Where a piston rod passes through the aluminium wall between two air cylinder barrels, a bush must keep the chromed rod, 34.96 mm in diameter, from rubbing on the wall's 35.4 mm hole. It is held in a 41 mm bore, 12 mm deep from its mouth to a shoulder, and a piston comes within 1.5 mm of that mouth. The rod strokes 53 mm and is already guided by another bush and by piston bands that let it stray 0.1 mm from the axis, so this one should carry no steady side load; 120 a year, working at −5 to 60 °C.

The choice that matters is the clearance. The rod already has its guides, and a third close fit would fight them whenever the barrels stack up slightly off line. I bore the bush 35.3 mm. Pressing it in closes that by about 0.05 mm, which leaves 0.145 mm on each side of the rod. The rod can stray its 0.1 mm without touching, yet if it goes further it meets bronze before the aluminium hole, which stands 0.22 mm away.

CuSn12 runs well against hard chrome, and a plain ring is quickly turned from bar. The outside is 41.06 mm, a 0.06 mm press fit that holds the bush without a screw or clip. At 12 mm long it fills its seat and ends flush, clear of the piston. Chamfers of 0.5 mm start the outside into its seat and the rod into the bore.

The part in CadQuery (millimetres):

```python
"""Divider bush."""

import cadquery as cq

EDGE = 0.5
BUSH_D = 41
BUSH_H = 12
BUSH_TIGHT = 0.06
DIVIDER_BUSH_BORE = 35.3  # only steadies the rod: another bush and the piston bands guide it

inside = DIVIDER_BUSH_BORE

result = (
    cq.Workplane("XY")
    .circle((BUSH_D + BUSH_TIGHT) / 2)
    .circle(inside / 2)
    .extrude(BUSH_H)
    .faces("<Z or >Z")
    .edges()
    .chamfer(EDGE)
)
```
